The small safety scanner on our truck's bumper needs a low fence against knocks from the front and sides. Take the scanner's axis and the steel floor it is screwed to as datum; that floor is 128 mm above the ground. The scanner's body is 60 mm square. Two ears with M5 screws, 55 mm to each side, fix it, and your part may be clamped under them. Its window starts 44 mm above its own foot and looks round 270°, so nothing may stand in front of it. The scan plane, 58 mm above the foot, must stay below 200 mm from the ground. A light strip begins 50 mm ahead of the axis, a steel upright stands 45 mm behind it, and the cable leaves to the rear, 32 mm up. 150 a year.

I make the fence from one piece of 2 mm S235, laser-cut, bent, tumbled and painted. Its floor lies under the scanner's ears, so the scanner's two screws hold both. That lifts the scanner by 2 mm and puts the scan plane at 188 mm, still below 200.

The window now begins 46 mm up, so the fence stops at 45 mm. The front stands 46 mm ahead of the axis, short of the light strip, and leaves 14 mm of air before the body. The sides leave 10 mm and run back to 32 mm behind the axis. The rear stays open for the cable.

The sides fold back from the front wall and start 12 mm above the floor, so their bends don't run into the floor's own bend. A window of 50 by 22 mm is cut in the front.

The model, in FreeCAD:

```python
"""Scanner fence."""

import math
import FreeCAD as App
import Part
from FreeCAD import Vector

LOW_SCANNER_SCREWS = 110
FENCE_T, FENCE_HALF, FENCE_FRONT, FENCE_BACK, FENCE_Z, FENCE_WINDOW = 2, 42, -46, 32, (12, 45), (50, 22)
CLEAR = {3: 3.4, 4: 4.5, 5: 5.5, 6: 6.6, 8: 9, 10: 11, 12: 13.5, 16: 17.5, 20: 22}
SIDES = (1, -1)


def outline(corners):
    """A flat face through corners (x, y) or (x, y, radius)."""
    points, turns = [Vector(c[0], c[1], 0) for c in corners], []
    for k, corner in enumerate(corners):
        p = points[k]
        if len(corner) == 2:
            turns.append((p,))
            continue
        radius = corner[2]
        back = (points[k - 1] - p).normalize()
        on = (points[(k + 1) % len(points)] - p).normalize()
        half = back.getAngle(on) / 2
        reach = radius / math.tan(half)
        middle = (back + on).normalize() * (radius / math.sin(half) - radius)
        turns.append((p + back * reach, p + middle, p + on * reach))
    edges = []
    for before, turn in zip(turns[-1:] + turns, turns):
        edges.append(Part.LineSegment(before[-1], turn[0]).toShape())
        if len(turn) == 3:
            edges.append(Part.Arc(*turn).toShape())
    return Part.Face(Part.Wire(edges))


def beside(line, distance):
    """The line that runs so far to the left of a line of corners."""
    points, shifted = [Vector(c[0], c[1], 0) for c in line], []
    ways = [(b - a).normalize() for a, b in zip(points, points[1:])]
    for corner, p, a, b in zip(line, points, ways[:1] + ways, ways + ways[-1:]):
        q = p + Vector(-a.y - b.y, a.x + b.x, 0) * (distance / (1 + a.dot(b)))
        if len(corner) > 2:
            shifted.append((q.x, q.y, corner[2] - math.copysign(1, a.cross(b).z) * distance))
        else:
            shifted.append((q.x, q.y))
    return shifted


def strip(line, thickness):
    """The section of a bent strip that lies to the left of a line."""
    return outline(line + beside(line, thickness)[::-1])


def mirrored(half):
    """A right half of corners, and its left half after it."""
    return half + [(-c[0], *c[1:]) for c in half[::-1]]


bend, (foot, top) = 2.5 * FENCE_T, FENCE_Z

reach = FENCE_HALF - bend - 1
section = strip([(FENCE_FRONT, top), (FENCE_FRONT, 0, bend), (0, 0)], FENCE_T)
section.Placement = App.Placement(Vector(-reach, 0, 0), App.Rotation(Vector(1, 1, 1), 120))
front = section.extrude(Vector(2 * reach, 0, 0))

section = strip([(-FENCE_HALF, FENCE_BACK), (-FENCE_HALF, FENCE_FRONT, bend), (FENCE_HALF, FENCE_FRONT, bend), (FENCE_HALF, FENCE_BACK)], FENCE_T)
section.translate(Vector(0, 0, foot))
walls = section.extrude(Vector(0, 0, top - foot))

plate = outline(mirrored([(LOW_SCANNER_SCREWS / 2 + 12, -16, 6), (LOW_SCANNER_SCREWS / 2 + 12, 30, 6)])).extrude(Vector(0, 0, FENCE_T))

fence = front.multiFuse([walls, plate]).removeSplitter()

width, height = FENCE_WINDOW
window = outline(mirrored([(width / 2, -height / 2, 3), (width / 2, height / 2, 3)]))
window.Placement = App.Placement(Vector(0, FENCE_FRONT, (foot + top) / 2 - 2), App.Rotation(Vector(1, 0, 0), 90))
fence = fence.cut(window.extrude(Vector(0, FENCE_T, 0)))

for side in SIDES:
    fence = fence.cut(Part.makeCylinder(CLEAR[5] / 2, FENCE_T, Vector(side * LOW_SCANNER_SCREWS / 2, 0, 0)))

result = fence.removeSplitter()
Part.show(result)
```
